Needed: the loose half of a clamp that grips the film tail of an inflatable arm, two a year.

The tail is two welded layers, 0.05 mm thick together and 420 mm wide. It lies on a fixed bar, 418 mm long. Measure from the arm's hinge line, y backward, x from the middle.
- The fixed bar's front edge, at y = 4 mm, is rounded to 2 mm, so its flat begins at y = 6 mm. Grip the tail from there back to its end at y = 34 mm.
- The fixed bar has M5 threads, 8 mm deep, at y = 19 mm, x = 0, ±95 and ±190 mm. The tail has 5.5 mm holes at the same places. Each screw is tightened to about 0.5 kN.
- The grip must be even between screws: the part may bow by less than the film's thickness.
- The film swings up to 60° upward at the hinge and must not be cut.
- The arm is changed by hand, indoors, with one key.

Even pressure on a very thin film decides the thickness. Five screws at 0.5 kN over 418 mm press with 6 N/mm. The outer spans bow most, since the bar's ends are almost free to turn: at 30 x 8 mm in aluminium, 6 x 95⁴ / (185 x 69,000 x 1,280) = 0.03 mm, against 0.05 mm of film. A 5 mm bar would bow 0.12 mm and could leave the film loose between screws.

The part is therefore 30 x 8 mm flat bar in 6061-T6, sawn to 418 mm, the length of the fixed bar. Five 5.5 mm clearance holes let M5 x 16 screws reach through the full depth of the thread below.

It is milled with the clamping face up. That is where the film needs care: the front edge is rounded to 2 mm, because the film turns up against it, and each hole has a 0.4 mm countersink so that no burr pierces the tail. The sawn ends press on the film 1 mm inside its sides, and the bar is handled whenever the arm is changed, so sharp edges could cut film or fingers. All edges of the ends and of the outer face, hole rims included, are therefore broken by 0.3 mm. The lower back edge stays square: the same break there would end the grip at y = 33.7 mm, short of the tail's end. A fine file only dulls it, by less than 0.1 mm.

The model, in CadQuery:

```python
"""Upper jaw."""

import cadquery as cq

BAR = 30  # width of each frame post; the fixed bar lies between two
GATE_W = 480
CROSSBAR_L = GATE_W - 2 * BAR
CLEAR = {3: 3.4, 4: 4.5, 5: 5.5, 6: 6.6, 8: 9}
LEAD_IN = 0.4
EDGE_BREAK = 0.3  # on edges that meet the film's sides or a hand
JAW_T = 8
JAW_FRONT = 4
JAW_NOSE = 2
UPPER_JAW_W = 30
JAW_L = CROSSBAR_L - 2
CLAMP_HOLES = [(95 * k, JAW_FRONT + UPPER_JAW_W / 2) for k in range(-2, 3)]

result = (
    cq.Workplane("XY", origin=(0, JAW_FRONT, 0))
    .box(JAW_L, UPPER_JAW_W, JAW_T, centered=(True, False, False))
    .edges("<Y and <Z")
    .fillet(JAW_NOSE)
    .faces(">Z")
    .workplane(origin=(0, 0, 0))
    .pushPoints(CLAMP_HOLES)
    .hole(CLEAR[5])
    .faces("<Z")
    .edges("%CIRCLE")
    .chamfer(LEAD_IN)
    # ends, long edges and hole rims
    .faces("<X or >X or >Z")
    .edges()
    .chamfer(EDGE_BREAK)  # the lower back edge is only dulled with a file, to grip the tail to its end
)
```
